This cap closes the rear of a 10 bar air cylinder and bolts it to a machine. Datum: centre of the rear face, Z towards the barrel, air port on −Y.

- Barrel end at Z = 12; bore 25 mm, its mouth 25.9 mm over 1.2 mm. Sealed by a 23 × 1 O-ring.
- Machine: four M5 on a 26 mm square and a 9 mm centring recess. The cap screws at (13, 13) and (−13, −13) bring two of these threads inside them; their heads are 10 mm wide and 5 mm high on an M8 shank.
- Buffer ring 20.5 × 12 × 2.9 mm, 1 mm proud at Z = 15.7, with a 21.2 mm bead at its foot and a 2.3 × 1.5 mm peg at Y = 8.4. A 3 mm notch in its rim at (2.6, −8.7) lets the air through.
- The piston's stud and nut, 9.2 mm wide, reach 7 mm past the piston's face, which can press the buffer flat.
- M5 air fitting at X = 2.6, Z = 6, feeding the chamber. Its 14 mm hexagon, just outside the −Y face, reaches 2.1 mm behind the rear face, and the machine must leave it room there.
- Size 8 cylinder switches in the barrel's T-slots on +X, +Y and −X; the slots run on through the cap.
- 1,500 a year.

A slice of 6063-T6 profile, 39.5 mm square, gives the outline. The rear face is milled, the spigot side is turned, and the cap is anodised.

The spigot is 24.97 mm wide and 2.7 mm high, and centres the cap in the bore. Its closed groove, 23.5 mm at the floor, squeezes the O-ring by about a quarter. A wider foot of 25.1 mm stands in the bore's lead-in and keeps the ring out of the joint.

The buffer's seat is 1.9 mm deep, which leaves 1 mm proud. A groove at its floor holds the bead, and a hole for the peg clocks it. In the middle, an 11 mm pocket runs 7.6 mm deep from the spigot's end, so the stud has 0.6 mm left even with the buffer flat.

Two corners have 5.2 mm deep counterbores that sink the screw heads; the other two have M5 threads in the cap itself. The port meets a 2 mm hole that runs up through the spigot.

The model, in build123d:

```python
"""Rear cap. The rear face lies on z = 0."""

from math import radians, tan
from build123d import *

BORE = 25
CAP_W = 39.5
CAP_T = 12
CORNER_PITCH = 26  # ISO 21287 mounting square
FLANK_R = 16  # the side faces curve in beyond the corner holes
CORNER_R = 1.5
EDGE = 0.3  # edge break
DRILL_POINT = 140
SLOT_MOUTH = 5.2
SLOT_W = 6.6
SLOT_H = 3.3
SLOT_FLOOR = 14.45  # from the axis
SLOT_R = 0.5
SLOT_LIP_R = 0.5
SLOT_ANGLES = (0, 90, 180)
COLLAR_HOLE = 8.3
COLLAR_BORE_D = 11.5
COLLAR_BORE_H = 5.2
COLLAR_EDGE = 0.1
M5 = (5, 0.8, 4.2)
SPIGOT_D = BORE - 0.03
SPIGOT_H, SPIGOT_EDGE = 2.7, 0.2
SPIGOT_FOOT_D, SPIGOT_FOOT_H = BORE + 0.1, 0.8  # stands in the bore's lead-in, and keeps the O-ring out of the joint
GROOVE_D, GROOVE_W = 23.5, 1.3  # squeezes the O-ring by 24%
BUFFER_SEAT_D, BUFFER_SEAT_H = 20.5, 1.9
BEAD_GROOVE_D, BEAD_GROOVE_W = BUFFER_SEAT_D + 0.8, 1  # at the floor of the seat
PEG_HOLE_D, PEG_HOLE_H, PEG_EDGE, PEG_Y = 2.5, 2, 0.2, 8.4  # clocks the buffer
NUT_ROOM_D, NUT_ROOM_H = 11, 7.6  # clears the stud with the buffer pressed flat
CENTRING_D, CENTRING_H = 9, 2.1  # ISO 21287 centring recess, H9
MOUNT_BORE_D, MOUNT_BORE_H = 8, 4.5
PORT_X = 2.6  # right of the axis, seen from the port's side
PORT_FROM_END = 6
PORT_TAP, PORT_DEPTH = 8, 11.5
AIR_D, AIR_Y = 2, -8.7  # from the port into the chamber
GUIDE_CORNERS = [(s * CORNER_PITCH / 2, s * CORNER_PITCH / 2) for s in (-1, 1)]  # the cap screws
SCREW_CORNERS = [(x, -y) for x, y in GUIDE_CORNERS]  # the M5 threads in the cap itself
UP = (Align.CENTER, Align.CENTER, Align.MIN)


def point(d):
    """Height of a drill's point."""
    return d / 2 / tan(radians(DRILL_POINT / 2))


def turned(*outline):
    """A body of revolution about z from (diameter, z) corners."""
    with BuildPart(mode=Mode.PRIVATE) as body:
        with BuildSketch(Plane.XZ):
            Polygon(*[(d / 2, z) for d, z in outline], align=None)
        revolve(axis=Axis.Z)
    return body.part


def stepped_hole(*steps, lead=EDGE, blind=False):
    """The room of a hole that runs from z = 0 down through (diameter, depth) steps, with a lead-in."""
    outline, top = [(0, 0), (steps[0][0] + 2 * lead, 0)], lead
    for d, depth in steps:
        outline += [(d, -top), (d, -depth)]
        top = depth
    return turned(*outline, (0, -top - blind * point(d)))


def from_above(spots, z):
    return Locations(*[(x, y, z) for x, y in spots])


def from_below(spots, z):
    return Locations(*[Location((x, y, z), (180, 0, 0)) for x, y in spots])


def from_port_face(x, z):
    return Locations(Location((x, -CAP_W / 2, z), (90, 0, 0)))


def blank_profile(width):
    """A square whose two side faces curve in towards the corners."""
    with BuildSketch(mode=Mode.PRIVATE) as section:
        RectangleRounded(width, CORNER_PITCH + 2 * FLANK_R, FLANK_R)
        Rectangle(2 * width, width, mode=Mode.INTERSECT)
        fillet([v for v in vertices() if abs(v.Y) > width / 2 - 0.01], CORNER_R)
    return section.sketch


def profile(width, inner_r=SLOT_R):
    """The section of the extruded profile, with its three T-slots."""
    half, roof, undercut = width / 2, SLOT_FLOOR + SLOT_H, (SLOT_W - SLOT_MOUTH) / 2
    wall = [(SLOT_FLOOR, SLOT_W / 2), (roof - undercut / 2, SLOT_W / 2), (roof + undercut / 2, SLOT_MOUTH / 2), (width, SLOT_MOUTH / 2)]
    with BuildSketch(mode=Mode.PRIVATE) as slot:
        Polygon(*[(x, -y) for x, y in wall], *reversed(wall), align=None)
        fillet([v for v in vertices() if v.X < roof], inner_r)
        fillet([v for v in vertices() if roof < v.X < half and abs(v.Y) < SLOT_MOUTH / 2 + 0.01], SLOT_LIP_R)
    with BuildSketch(mode=Mode.PRIVATE) as section:
        add(blank_profile(width))
        for angle in SLOT_ANGLES:
            add(slot.sketch.rotate(Axis.Z, angle), mode=Mode.SUBTRACT)
        fillet([v for v in vertices() if max(abs(v.X), abs(v.Y)) > half - 0.01 and min(abs(v.X), abs(v.Y)) < SLOT_W], SLOT_LIP_R)
    return section.sketch


def spigot():
    """Centres a cap in the bore and carries its O-ring."""
    near, far, edge = SPIGOT_FOOT_H, SPIGOT_FOOT_H + GROOVE_W, SPIGOT_EDGE
    return turned((0, 0), (SPIGOT_FOOT_D, 0), (SPIGOT_FOOT_D, near), (GROOVE_D, near), (GROOVE_D, far), (SPIGOT_D, far),
                  (SPIGOT_D, SPIGOT_H - edge), (SPIGOT_D - 2 * edge, SPIGOT_H), (0, SPIGOT_H))


def port():
    return stepped_hole((M5[0], PORT_TAP), (M5[2], PORT_DEPTH), blind=True)


def buffer_seat(*beyond):
    return stepped_hole((BUFFER_SEAT_D, BUFFER_SEAT_H - BEAD_GROOVE_W), (BEAD_GROOVE_D, BUFFER_SEAT_H), *beyond)


def peg_hole():
    return stepped_hole((PEG_HOLE_D, PEG_HOLE_H), lead=PEG_EDGE, blind=True)


def collar_seat():
    return stepped_hole((COLLAR_BORE_D, COLLAR_BORE_H), (COLLAR_HOLE, CAP_T), lead=COLLAR_EDGE)


with BuildPart() as cap:
    extrude(profile(CAP_W), CAP_T)
    chamfer(cap.edges().filter_by(Plane.XY), EDGE)
    with Locations((0, 0, CAP_T)):
        add(spigot())
    with Locations((0, 0, CAP_T + SPIGOT_H)):
        add(buffer_seat((NUT_ROOM_D, NUT_ROOM_H)), mode=Mode.SUBTRACT)
    with from_above([(0, PEG_Y)], CAP_T + SPIGOT_H - BUFFER_SEAT_H):
        add(peg_hole(), mode=Mode.SUBTRACT)
    with from_below([(0, 0)], 0):
        add(stepped_hole((CENTRING_D, CENTRING_H)), mode=Mode.SUBTRACT)
    with from_below(GUIDE_CORNERS, 0):
        add(collar_seat(), mode=Mode.SUBTRACT)
    with from_below(SCREW_CORNERS, 0):
        add(stepped_hole((MOUNT_BORE_D, MOUNT_BORE_H), (M5[0], CAP_T)), mode=Mode.SUBTRACT)
    with from_port_face(PORT_X, PORT_FROM_END):
        add(port(), mode=Mode.SUBTRACT)
    with Locations((PORT_X, AIR_Y, PORT_FROM_END)):
        Cylinder(AIR_D / 2, CAP_T, align=UP, mode=Mode.SUBTRACT)

result = cap.part
```
